Please design the upper half of a split clamp that holds the root of a drone's arm under its deck. Take the deck's underside as datum, with the clamp's middle as origin. The arm is a 30 mm tube whose axis passes 28.6 mm below the deck and rises outward at 5°.

The lower half is 12 mm thick along the arm and 48 mm wide. It offers M4 threads, 11 mm deep, 19.5 mm to each side of the arm, and must stay 1 mm away from your part when tight. The arm is clamped before the 2 mm deck goes on; the deck then needs two fixings to your part, at its 3.4 mm holes 11 mm to each side.

At full thrust the tube pushes up with about 300 N. The drone works outdoors and vibrates. We need 180 a year.

The order of assembly settles the shape: the clamp bolts must be tight, and out of the way, before the deck arrives. I mill the cap from 6061 bar in two set-ups and anodise it.

It matches the lower half at 12 x 48 mm. Each side is stepped down to a 14.5 mm ear, so an M4 x 25 bolt reaches 9.5 mm into the lower half, and its head lies well below the deck. At full height the heads would stand in the deck's place. The step starts 15.5 mm from the middle, which leaves a 7 mm head 0.5 mm of room.

The crown between the steps meets the deck. It has two blind M3 threads, 7 mm deep in 9 mm holes, which end well above the bore. The 30 mm bore is cut at 5°, so the tube bears along the whole 12 mm. At 300 N, shared by two bolts, strength does not set the size.

CAD program (build123d, mm):

```python
"""Tall clamp cap, drawn upside down: z = 0 is the deck's underside, z points down, and the arm runs outward to -x."""

import math
from build123d import *

CLEAR = {3: 3.4, 4: 4.5, 5: 5.5}
PITCH = {3: 0.5, 4: 0.7, 5: 0.8}
HUB_GAP = 52
CLAMP_R, CLAMP_W, CLAMP_T, CLAMP_BOLT, SPLIT = (86, 146), 48, 12, 19.5, 1
CLAMP_SEAT, CLAMP_STEP, DECK_SCREW, DECK_TAP, DECK_DRILL = 15, 15.5, 11, 7, 9  # the caps of the root clamps
DIHEDRAL = 5
RISE = math.tan(math.radians(DIHEDRAL))
TUBE_D = 30
UP = (Align.CENTER, Align.CENTER, Align.MIN)
DOWN = (Align.CENTER, Align.CENTER, Align.MAX)
FLIP = Rot(180, 0, 0)
TALL, SHORT = (HUB_GAP / 2 + side * RISE * (CLAMP_R[1] - CLAMP_R[0]) / 2 for side in (1, -1))  # heights of the clamps' bores


def tapped(d, depth, drilled):
    """What a blind tapped hole takes away, from z = 0 towards -z."""
    with BuildPart() as hole:
        Cylinder(d / 2, depth, align=DOWN)
        Cylinder((d - PITCH[d]) / 2, drilled, align=DOWN)
    return hole.part


def clamp_sketch():
    with BuildSketch() as plan:
        RectangleRounded(CLAMP_T, CLAMP_W, 2)
    return plan.sketch


def clamp_blank(bore_z):
    """The cap's block with its bore, standing on the face that meets the deck."""
    with BuildPart() as half:
        extrude(clamp_sketch(), amount=bore_z - SPLIT / 2)
        with Locations(Pos(0, 0, bore_z) * Rot(0, 90 - DIHEDRAL, 0)):
            Cylinder(TUBE_D / 2, 2 * CLAMP_T, mode=Mode.SUBTRACT)
    return half.part


bore_z = TALL

with BuildPart() as cap:
    add(clamp_blank(bore_z))
    with GridLocations(0, 2 * CLAMP_STEP + CLAMP_T, 1, 2):
        Box(CLAMP_T, CLAMP_T, bore_z - CLAMP_SEAT, align=UP, mode=Mode.SUBTRACT)
    with GridLocations(0, 2 * CLAMP_BOLT, 1, 2):
        Cylinder(CLEAR[4] / 2, bore_z, align=UP, mode=Mode.SUBTRACT)
    with GridLocations(0, 2 * DECK_SCREW, 1, 2), Locations(FLIP):
        add(tapped(3, DECK_TAP, DECK_DRILL), mode=Mode.SUBTRACT)

result = cap.part
```
